The control head of a hoist's handle has three shells; this is the middle one, with the display. Datum: the handle's axis and the lower joint.
- Upper and lower shells are 40 mm apart, both 92 mm wide, 108 mm deep, with 18 mm corners.
- Each has a groove in its rim, from 1.3 to 3.3 mm inside the outline and 2.3 mm deep, to locate this part.
- Four M4 screws run through at (±35, ±43) mm.
- Front: a 24 × 14 mm display area 20 mm up, with an 8 mm push button 22 mm to each side.
- Rear: a circuit board, 54 × 38 × 1.6 mm, stands upright with its near face 31 mm from the axis and its lower edge 2 mm up. It slides in from above.
- A 60 mm round body fills the middle.
- It takes knocks and pushes, but none of the payload.
- 100 a year.

Board slots, screw columns and rim tongues in one thin shell would need a costly mould, and 100 a year will not repay it. Powder-printed PA12 is tough enough for knocks and needs no tool.

The wall is 3 mm. A tongue on each rim, 1.4 mm thick and 2 mm high, enters the neighbour's groove with 0.3 mm of play, so the shells line up and cannot shear apart.

Four 13 mm columns with 4.5 mm holes merge into the corners. They carry the screws' clamping force, which the thin wall then does not have to.

Two ribs at the rear hold the board by its edges in slots 2 mm wide. The slots stop 2 mm above the lower joint, so the board rests on their ends. The front has the display window and two 8.2 mm button holes. The shell is painted.

The model, in build123d:

```python
"""Handle band. Its lower joint lies at z = 108, and its front faces -y."""

from build123d import *

BOARD_T = 1.6
HEAD_W = 92
HEAD_D = 108
HEAD_R = 18
HEAD_WALL = 3
LIP_W = 1.4
LIP_H = 2
BAND_Z = 108
HOOD_Z = 148
COLUMN = (35, 43)
COLUMN_D = 11
BUTTON_X = 22
PANEL_Z = 128
WINDOW = (24, 14)
HANDLE_BOARD = (54, 38)
HANDLE_BOARD_Y = 31
HANDLE_BOARD_Z = 129
CLEAR = {3: 3.4, 4: 4.5, 5: 5.5, 6: 6.6, 8: 9, 10: 11, 12: 13.5, 16: 18}
UP = (Align.CENTER, Align.CENTER, Align.MIN)
DOWN = (Align.CENTER, Align.CENTER, Align.MAX)
SIDES = (-1, 1)
CORNERS = [(a, b) for a in SIDES for b in SIDES]


def rounded(width, height, radius, z=0):
    with BuildSketch(Plane.XY.offset(z)) as sketch:
        RectangleRounded(width, height, radius)
    return sketch.sketch


def facing(point, way, across=None):
    """A place whose z axis points that way."""
    return Location(Plane(origin=point, z_dir=way, x_dir=across))


def drilled(diameter, depth):
    """A hole into the face under each current location."""
    Cylinder(diameter / 2, depth, align=DOWN, mode=Mode.SUBTRACT)


X = Vector(1, 0, 0)
Y = Vector(0, 1, 0)
COLUMNS = [(a * COLUMN[0], b * COLUMN[1]) for a, b in CORNERS]


def head_section(z, inward=0):
    return rounded(HEAD_W - 2 * inward, HEAD_D - 2 * inward, HEAD_R - inward, z)


def lip_ring(z, play=0):
    """The tongue on the band's rims, or with play the rebate for it."""
    outer, inner = HEAD_WALL - LIP_W - play, HEAD_WALL + play
    with BuildSketch(Plane.XY.offset(z)) as ring:
        RectangleRounded(HEAD_W - 2 * outer, HEAD_D - 2 * outer, HEAD_R - outer)
        RectangleRounded(HEAD_W - 2 * inner, HEAD_D - 2 * inner, HEAD_R - inner, mode=Mode.SUBTRACT)
    return ring.sketch


height = HOOD_Z - BAND_Z
with BuildPart() as band:
    extrude(head_section(BAND_Z), height)
    extrude(head_section(BAND_Z, HEAD_WALL), height, mode=Mode.SUBTRACT)
    extrude(lip_ring(BAND_Z - LIP_H), height + 2 * LIP_H)
    with Locations(*[(x, y, BAND_Z) for x, y in COLUMNS]):
        Cylinder(COLUMN_D / 2 + 1, height, align=UP)
        Cylinder(CLEAR[4] / 2, height, align=UP, mode=Mode.SUBTRACT)
    with Locations(*[(s * (HANDLE_BOARD[0] / 2 + 0.5), HANDLE_BOARD_Y - 2, BAND_Z) for s in SIDES]):
        Box(4, HEAD_D / 2 - HANDLE_BOARD_Y, height, align=(Align.CENTER, Align.MIN, Align.MIN))
    with Locations((0, HANDLE_BOARD_Y + BOARD_T / 2, HOOD_Z)):
        Box(HANDLE_BOARD[0] + 0.4, BOARD_T + 0.4, HOOD_Z - HANDLE_BOARD_Z + HANDLE_BOARD[1] / 2, align=DOWN, mode=Mode.SUBTRACT)
    with Locations(facing((0, -HEAD_D / 2, PANEL_Z), -Y, X)):
        Box(*WINDOW, HEAD_WALL, align=DOWN, mode=Mode.SUBTRACT)
        with GridLocations(2 * BUTTON_X, 0, 2, 1):
            drilled(8.2, HEAD_WALL)

result = band.part
```
